Small part, large number: 3,600 a year. It goes on the 3 mm index pins that lock the ankle and foot angles of a knee exerciser.

Each hardened pin slides in a 6 mm bore, 12 mm deep from the lock's face. Beyond that the bore narrows to 3.5 mm, which is too loose to guide the pin. With the lock's face as zero and the pin engaged, the pin's tip stands 4.2 mm out. A spring of 0.5 mm wire, 5.6 mm outside and 4.6 mm inside, sits between the narrow end and your part, with 10 mm of length when engaged. It pushes with about 7 N.

Your part must stay fixed on the pin, guide it, seat the spring, and end the lift at 5 mm so that the spring is not crushed. It runs dry, by hand, a few times a day.

Guiding, seating and stopping can all be done by one stepped ring, turned from brass bar. C360 cuts quickly and slides well in the bore.

The 2.98 mm bore is a press fit on the 3 mm pin, so no clip or thread is needed. A flange 5.8 mm across and 2 mm thick guides the pin with 0.1 mm clearance all round. Its upper face seats the spring and leaves the 10 mm it needs.

Above the flange a 4.4 mm neck passes inside the spring and keeps it centred. The whole collar is 7 mm long, so the neck meets the end of the 12 mm bore after 5 mm. The pin's tip is then 0.8 mm inside the face and the lock is free. The collar goes into the bore neck first, so the small chamfer on the flange's lower edge is no lead-in: it only breaks the sharp edge at the lock's face.

The part in FreeCAD (millimetres):

```python
"""Turn collar."""

import FreeCAD as App
import Part
from FreeCAD import Vector

TURN_LIFT = 5
SPRING_ROOM = 12


def spun(profile):
    """Revolves corners (radius, z) about Z."""
    points = [Vector(radius, 0, z) for radius, z in profile]
    face = Part.Face(Part.makePolygon(points + points[:1]))
    return face.revolve(Vector(0, 0, 0), Vector(0, 0, 1), 360)


TURN_COLLAR = [(1.49, 0), (2.7, 0), (2.9, 0.2), (2.9, 2), (2.2, 2), (2.2, SPRING_ROOM - TURN_LIFT), (1.49, SPRING_ROOM - TURN_LIFT)]

result = spun(TURN_COLLAR)
Part.show(result)
```
